- Guides the upright stem of one vacuum cup, which floats up and down by 35.
- The stem is 19.9 across, of zinc-plated steel. The cup's lip hangs 153 below the guide's lower end.
- A spring of 29 outside and 25 inside pushes up against the lower end. A washer of 17 x 30 rests on the upper end and carries the cup's pull, up to 1 kN.
- It is welded to the flat side of a square steel sleeve, 50 wide and 50 high. The stem's axis must stand 43 from the sleeve's middle.
- In an emergency stop the sheet pushes 120 N sideways at the lip.
- Needed: 1440 a year. Oil mist and dust; a few strokes a minute.

The side push decides the length. 120 N at the lip acts about 180 below the guide's middle, 22 N m, and a guide 55 long answers with roughly 450 N at its lower end and, the other way, 330 N at its upper end. That is little for steel on steel at this slow pace. The play of 0.1 over 55 lets the lip wander only 0.3 each way. The length also covers the sleeve's side, so the weld has its full height.

It is a plain bush turned from S235, which welds to the sleeve without trouble. The outside is 36, half of which plus half the sleeve makes the 43. The ends are then wide enough for both spring and washer.

Welding along one side draws the bore out of round, so it is reamed to 20 afterwards. The bore's edges are chamfered by 0.5 and the outer ones by 1.

CAD program (CadQuery, mm):

```python
"""Stem guide."""

import cadquery as cq

GUIDE_D = 36
GUIDE_H = 55
STEM_D = 20


def make_stem_guide():
    return (
        cq.Workplane("XY")
        .circle(GUIDE_D / 2)
        .circle(STEM_D / 2)
        .extrude(GUIDE_H)
        .edges(cq.selectors.RadiusNthSelector(-1))
        .chamfer(1)
        .edges(cq.selectors.RadiusNthSelector(0))
        .chamfer(0.5)
    )


result = make_stem_guide()
```
